A sealed steel tub full of electronics is cooled by 100 m³/h of air, which has to get out at the rear without letting rain or road spray in. Design the pocket that holds the exhaust filter upright inside the tub and leads the air down through the floor. Measure from the rear wall's inner face, the floor's top and the middle plane.

The filter is 130 × 130 × 20 mm and weighs 110 g. It needs a round opening of 112 mm and four M4 screws on a 105 mm square, centred 62 mm above the floor, and it's fitted from below. A flat lid will close the pocket 128 mm above the floor, and the floor will be cut out to match the pocket's inside. Gearboxes start 99 mm ahead of the wall. The hitch's four M10 bolts end inside the pocket: with their nuts they stand 13 mm out from the wall, 40 mm either side of the middle plane, 50 and 84 mm above the floor. The tub is welded mild steel, powder coated, and we build 60 a year.

Air should leave downwards, since spray would have to climb to reach the filter. The rear wall can serve as one side, so the well needs only three: a U in plan, from one laser-cut blank with two bends. I use 3 mm S235, which welds to the tub and takes the same coat.

The front wall carries the filter on its inner side, louvres toward the rear wall. The depth is 63 mm: 3 for the sheet, 20 for the filter and 40 for air to turn down. That leaves 36 mm to the gearboxes. Inside it is 142 mm wide, so the 130 mm filter has 6 mm each side and stays clear of the 3 mm bend radii. The air passage of 142 × 40 mm gives about 5 m/s at 100 m³/h. The hitch's bolts stay 27 mm clear of the filter and take about 8% of that passage, but only about two thirds of the air comes down past them, so it's still fastest at the floor, at those 5 m/s.

The walls rise 128 mm to the lid, 1 mm above the filter. The round opening and the four 4.5 mm holes are cut in the flat, and the screws go in from the dry side.

The model, in OpenSCAD:

```openscad
/*
Exhaust well. Stands over the floor's notch. The air leaves by the filter's louvres, toward the rear wall, and then down.
The rear wall's inner face is at Y = -149, the floor's top at Z = 93 and the middle plane at X = 0.
*/

$fn = 192;
eps = 0.1;

SIDES = [-1, 1];  // left, right; the robot drives along +Y
CLEAR_M4 = 4.5;   // clearance hole, ISO 273

TUB_T = 3;
WALL_T = 6;
FLOOR_Z = 90;
REAR_Y = -155;
EXHAUST_Z = 155;
FILTER_WAY = 112;
FILTER_HOLE = 52.5;
WELL_HALF = 74;
WELL_Y = -86;
WELL_TOP = 221;

wall = REAR_Y + WALL_T;
low = FLOOR_Z + TUB_T;
bend_r = TUB_T;  // inner radius
run_out = 4 * (bend_r + TUB_T);

// The well's outline, carried on past the rear wall's inner face.
module blank() {
    translate([-WELL_HALF, wall - run_out])
        square([2 * WELL_HALF, WELL_Y - wall + run_out]);
}

// The section of the bent sheet, open toward the rear wall.
module folded() {
    difference() {
        offset(r = bend_r + TUB_T) offset(delta = -bend_r - TUB_T) blank();
        offset(r = bend_r) offset(delta = -bend_r - TUB_T) blank();
        translate([-WELL_HALF - 1, wall - run_out - 1])
            square([2 * WELL_HALF + 2, run_out + 1]);
    }
}

// A hole through the front sheet, along -Y.
module front_hole(x, z, d) {
    translate([x, WELL_Y + eps, z])
        rotate([90, 0, 0])
            cylinder(d = d, h = TUB_T + 2 * eps);
}

difference() {
    translate([0, 0, low])
        linear_extrude(WELL_TOP - low)
            folded();

    front_hole(0, EXHAUST_Z, FILTER_WAY);
    for (i = SIDES, j = SIDES)
        front_hole(i * FILTER_HOLE, EXHAUST_Z + j * FILTER_HOLE, CLEAR_M4);
}
```
